Behind an air conditioner's cooling coil stands an upright steel partition. Cabinet air at 35 °C passes on the coil's side, outside air of up to 55 °C on the other. Insulate the coil's side.

Measure down from the bend just above the coil, where the partition starts to lean away from it, and sideways from midway between the coil's end plates, seen from the coil.

- The end plates are 350 mm apart.
- A drip tray's rim lies 214 mm down.
- Two rivet-nut tails, 8 mm across, stand out at x -134 and -14, 208 mm down.
- A sealed rivet tail, 10 mm across, stands at x -6, 95 mm down.
- At its foot the coil is only about 13 mm from the partition, and the air for the whole coil comes down behind it from above.
- Heat leaking through the covered area should stay under 20 W.
- The air is moist, and drops may reach the surface.
- There is no load but its own weight.
- 4,000 a year.

The liner has to insulate without choking the air behind the coil. I use 3 mm of self-adhesive closed-cell EPDM foam, which leaves about 10 mm of the gap at the coil's foot and doesn't soak up water. With 0.04 W/m K, the leak is at most 0.04 x 0.073 m² x 20 K / 0.003 m = 19.5 W, just inside the limit.

A flat sheet with a few openings is simply die-cut. It measures 348 x 210 mm, which leaves 1 mm to each end plate. The upper edge lies 3 mm below the bend, on flat metal, and the lower edge 1 mm above the tray's rim.

The rivet-nut tails stand close to the lower edge, so they get notches 12 mm wide, open at the bottom, instead of holes with a thin strip of foam beneath. The sealed rivet gets a 12 mm hole, 1 mm clear of its sealant all round. The foam can then lie flat everywhere.

The model, in OpenSCAD:

```openscad
// Lower liner. Its origin lies on the partition, midway between the coil's end plates
// and 3 mm below the bend (the knee); y points up, and z toward the coil.

$fn = 96;

KNEE_Z = 350;
SHELF_Z = 108;
LINER_T = 3;
PACK = 50;
PACKS = 7;
COIL_X = -191;
COIL_LENGTH = PACK * PACKS;
OUTER_FAN_AT = [-90, 258];
OUTER_FEET = [24, -208];
OUTER_SCREWS = 120;
TRAY = [434, 78, 26];
TRAY_PAD_T = 2;
TRAY_RIM = SHELF_Z + TRAY_PAD_T + TRAY[2];
TRAY_PLAY = 1;
ANCHOR_REACH = 10;
COIL_MIDDLE = COIL_X + COIL_LENGTH / 2;
ANCHOR = [-22, -105];  // a cable tie's anchor on the partition's far face: x from the unit's middle, 16 mm to the right of the coil's, and height from the bend
ANCHOR_HOLE = ANCHOR + [0, ANCHOR_REACH];

WIDTH = COIL_LENGTH - 2;
HEIGHT = KNEE_Z - LINER_T - TRAY_RIM - TRAY_PLAY;


// A hole through the liner, at a place given from its origin.
module pierce(place, d, reach = 4) {
    translate(place)
        cylinder(d = d, h = 2 * reach, center = true);
}


difference() {
    linear_extrude(LINER_T)
        difference() {
            translate([-WIDTH / 2, -HEIGHT])
                square([WIDTH, HEIGHT]);

            // notches for the rivet nuts
            for (side = [-1, 1])
                translate([OUTER_FAN_AT[0] - COIL_MIDDLE + side * OUTER_SCREWS / 2, OUTER_FEET[1] + LINER_T])
                    square(12, center = true);
        }

    pierce(ANCHOR_HOLE - [COIL_MIDDLE, -LINER_T], 12);
}
```
